A pool robot's track comes steeply down from its drive pulley and must be turned outward, through 72°, by an idle wheel that bears on the track's cleated outer face at a radius of 28.5 mm. The wheel turns at about 50 rpm on a fixed hub, wet and ungreased; measured outward from the chassis wall, the hub grows from 35.4 mm diameter at 4.5 mm to 36.0 mm at 33.8 mm, where a 46 mm flange begins, and the 20 mm wide track runs from 10 to 30 mm. The top frame's cheek stands 3.5 mm out from the same wall, behind the top 4.5 mm of the wheel. Tension at peak torque reaches 160 N, which puts about 190 N on the wheel, and 240,000 wheels are needed a year.

With 240,000 to make, I want a wheel that drops from a plain two-part tool. It is a ring 57 mm in diameter and 29 mm wide: an outer and an inner rim of about 2.5 mm, joined by a 2.4 mm web in the middle. The tool parts at the web, so both rims taper away from it by 0.6°.

The bore is therefore narrowest at mid-width, 36.5 mm. The hub measures about 35.7 mm there, which leaves 0.8 mm of play. That is loose, but an idler for a cleated track does not need to run true, and grit can wash through.

Acetal slides on the wet hub without a bush. Between cheek and flange the wheel can float 1.3 mm. Pushed right in to the cheek it still lies under all of the track's 20 mm, so it needs no inner collar.

The model, in build123d:

```python
"""Guide wheel. Z is its axis and points outward; the chassis wall is at z = 160."""

import math
from build123d import *

SKIN = 2.5
LEAST_DRAFT = 0.6
GUIDE_D = 57.0
GUIDE_Y = (164.5, 193.5)
HUB_D = 36.0


def lean(depth, draft=LEAST_DRAFT):
    return abs(depth) * math.tan(math.radians(draft))


def outline(corners, plane=Plane.XY, inset=0.0):
    """A sketch through corners (u, v) or (u, v, radius), moved inward by inset."""
    points = [Vector(*c[:2]) for c in corners]
    hand = math.copysign(1, sum(a.cross(b).Z for a, b in zip(points, points[1:] + points[:1])))
    bends = []
    for k, point in enumerate(points):
        come, go = (point - points[k - 1]).normalized(), (points[(k + 1) % len(points)] - point).normalized()
        turn = math.atan2(come.cross(go).Z, come.dot(go))
        if abs(turn) < 1e-6:
            continue
        left = Vector(0, 0, 1).cross(come + go).normalized()
        point += left * (hand * inset / math.cos(turn / 2))
        radius = corners[k][2] if len(corners[k]) > 2 else 0
        radius = radius and max(radius - inset * hand * math.copysign(1, turn), 0.3)
        reach = radius * abs(math.tan(turn / 2))
        bends.append((point - come * reach, point + left * math.copysign(radius / math.cos(turn / 2) - radius, turn), point + go * reach))
    edges = []
    for (start, middle, end), after in zip(bends, bends[1:] + bends[:1]):
        if start != end:
            edges.append(Edge.make_three_point_arc(start, middle, end))
        edges.append(Edge.make_line(end, after[0]))
    return plane * Face(Wire(edges))


def turned(corners, mode=Mode.ADD):
    """Revolves an outline (radius, height) about Z."""
    revolve(outline(corners, Plane.XZ), Axis.Z, mode=mode)


(a, b), r, bore = GUIDE_Y, GUIDE_D / 2, (HUB_D + 0.5) / 2
middle, d = (a + b) / 2, lean((b - a) / 2)
with BuildPart() as wheel:
    turned([(bore + d, a), (bore + SKIN, a), (bore + SKIN + d, middle - 1.2), (r - SKIN - d, middle - 1.2), (r - SKIN, a), (r - d, a, 0.8), (r, middle),
        (r - d, b, 0.8), (r - SKIN, b),
            (r - SKIN - d, middle + 1.2), (bore + SKIN + d, middle + 1.2), (bore + SKIN, b), (bore + d, b), (bore, middle)])

result = wheel.part
```
